Smoke from a burning moxa stick must pass from a removable burner basket up to a baffle without leaking into the head. Design the duct between them.

Take the baffle's underside as zero and measure downward, all on one axis.
- Baffle: stainless, 94 mm across. Its smoke holes reach out to radius 32 mm and must open inside the duct.
- Aluminium plate: from 0 to 8 mm, with a 76 mm hole.
- Igniter's guard: hangs inside, its corners at radius 34.9 mm.
- Basket: its mouth is 77 mm across, with the rim at 29 mm when locked.
- Seal: a silicone foam sleeve, 3 mm thick and 10 mm long, goes round the duct's lower end and should be squeezed by a third in the mouth.

A basket that hangs 4 mm low must not seal. The smoke is hot and tarry, and the duct carries no load. One per machine, 1,500 machines a year.

A plain length of tube does all of this. It is sawn from 304, which stands the heat and tar and can be welded to the stainless baffle.

The outside diameter follows from the seal. In a 77 mm mouth, 3 mm of foam squeezed to 2 mm leaves 73 mm. That also leaves 1.5 mm all round in the plate's hole, so the hot tube doesn't touch the aluminium.

With a 1 mm wall the bore is 71 mm. It takes in all the smoke holes and clears the guard's corners by 0.6 mm; a 2 mm wall would foul them.

The length is 32.5 mm, so the tube enters the locked basket by 3.5 mm. That is enough to seal, and a basket hanging 4 mm low misses the foam altogether. The ends are tumbled to take off the burr before the sleeve is glued on.

The model, in CadQuery:

```python
"""Chimney. Its lower end is at z = 0, and the baffle's underside at z = 32.5."""

import cadquery as cq

CHIMNEY = (73, 1, 32.5)


def bush(bore, outside, low, high):
    return (
        cq.Workplane("XY", origin=(0, 0, low))
        .circle(outside / 2)
        .circle(bore / 2)
        .extrude(high - low)
    )


size = CHIMNEY

outside, wall, length = size

result = bush(outside - 2 * wall, outside, 0, length)
```
